Four legs hold a spraying drone above the ground. Each leans outward by 19 degrees going down and joins a skid to the body, with a tank rail attached partway.

Distances run up the leg from the skid's axis:
- The skid fitting has an 18.3 mm bore from 11 to 38, with a 3.4 mm cross hole at 26, running sideways.
- The rail fitting slides on with an 18.3 mm bore from 294 to 337. Its 3.4 mm cross hole is at 330, fore and aft.
- The body socket has an 18.1 mm bore from 496.6 to a floor at 544.6. A 4.5 mm cross hole at 510.6 runs fore and aft.
- In a hard landing on one side, the skid pushes up with 600 N on each leg. Assume no help from the rail.
- The leg must spring back without a set.
- Wet verges and road salt.
- 200 a year.

Bending governs. From the skid to the socket's mouth the sideways lever is 496.6 x sin 19° = 162 mm, so 600 N gives 97 N m. The bores call for an 18 mm tube. With a 1.5 mm wall its section modulus is 296 mm³, and the stress is about 330 MPa. Common 6061-T6 yields near 275 MPa and would stay bent. 7075-T6 yields near 500 MPa and springs back.

The tube is sawn to 533.6 mm, which fills the space between the two floors, so the landing load passes end to end and not through the bolts. Three cross holes are drilled in a jig. The upper two run fore and aft, through the front and back of the tube, where sideways bending strains it least. The lowest runs sideways, but the lever there is short. The leg is anodised against salt.

CAD program (build123d, mm):

```python
"""Leg. Origin amid its lower end, 11 mm up the leg from the skid's axis; z runs up the leg, x fore and aft, y sideways."""

import math
from build123d import *

ARM_Z = 582  # arm axes above the ground
M3_CLEAR = 3.4
M4_CLEAR = 4.5
X = Vector(1, 0, 0)
Y = Vector(0, 1, 0)
ON_BASE = (Align.CENTER, Align.CENTER, Align.MIN)
FRAME_GAP = 48  # between the frame plates
PLATE_T = 2.28
FLOOR_Z = ARM_Z - FRAME_GAP / 2
UNDER_Z = FLOOR_Z - PLATE_T
TUBE_D = 18
TUBE_WALL = 1.5
SPLAY = 19
FOAM_D = 40
SKID_Z = FOAM_D / 2
TEE_FLOOR = 11
TEE_BOLT_Z = 26
TEE_PIN_UP = 21  # above the rail the leg is pinned fore and aft, through the fibres that a landing does not strain
RAIL_UP = 309
SOCKET_UP = (UNDER_Z - SKID_Z) / math.cos(math.radians(SPLAY))
SOCKET_FLOOR = 22
SOCKET_BOLT_Z = -56


def hole(at, along, d, depth, **more):
    """A drilled hole: where it starts, which way it runs, its diameter and its full-diameter depth."""
    return {"at": list(at), "along": list(along), "d": d, "depth": depth, **more}


def rod(at, along, d, length, mode=Mode.ADD):
    with Locations(Plane(tuple(at), z_dir=tuple(along))):
        Cylinder(d / 2, length, align=ON_BASE, mode=mode)


def drill(holes):
    for h in holes:
        rod(h["at"], h["along"], h.get("ream", h["d"]), h["depth"], Mode.SUBTRACT)
        if "tap" in h:
            rod(h["at"], h["along"], h["tap"], h["tap_depth"], Mode.SUBTRACT)
        if h.get("blind"):
            with Locations(Plane(Vector(h["at"]) + Vector(h["along"]) * h["depth"], z_dir=tuple(h["along"]))):
                Cone(h["d"] / 2, 0, 0.3 * h["d"], align=ON_BASE, mode=Mode.SUBTRACT)


def cross_hole(z, d, across=Y, width=TUBE_D):
    return hole(Vector(0, 0, z) + across * (width / 2), -across, d, width)


LEG_L = SOCKET_UP - SOCKET_FLOOR - TEE_FLOOR
LEG_HOLES = [cross_hole(TEE_BOLT_Z - TEE_FLOOR, M3_CLEAR), cross_hole(RAIL_UP + TEE_PIN_UP - TEE_FLOOR, M3_CLEAR, X), cross_hole(SOCKET_UP + SOCKET_BOLT_Z - TEE_FLOOR, M4_CLEAR, X)]
d = TUBE_D
wall = TUBE_WALL
length = LEG_L
holes = LEG_HOLES

with BuildPart() as part:
    with BuildSketch():
        Circle(d / 2)
        Circle(d / 2 - wall, mode=Mode.SUBTRACT)
    extrude(amount=length)
    drill(holes)

result = part.part
```
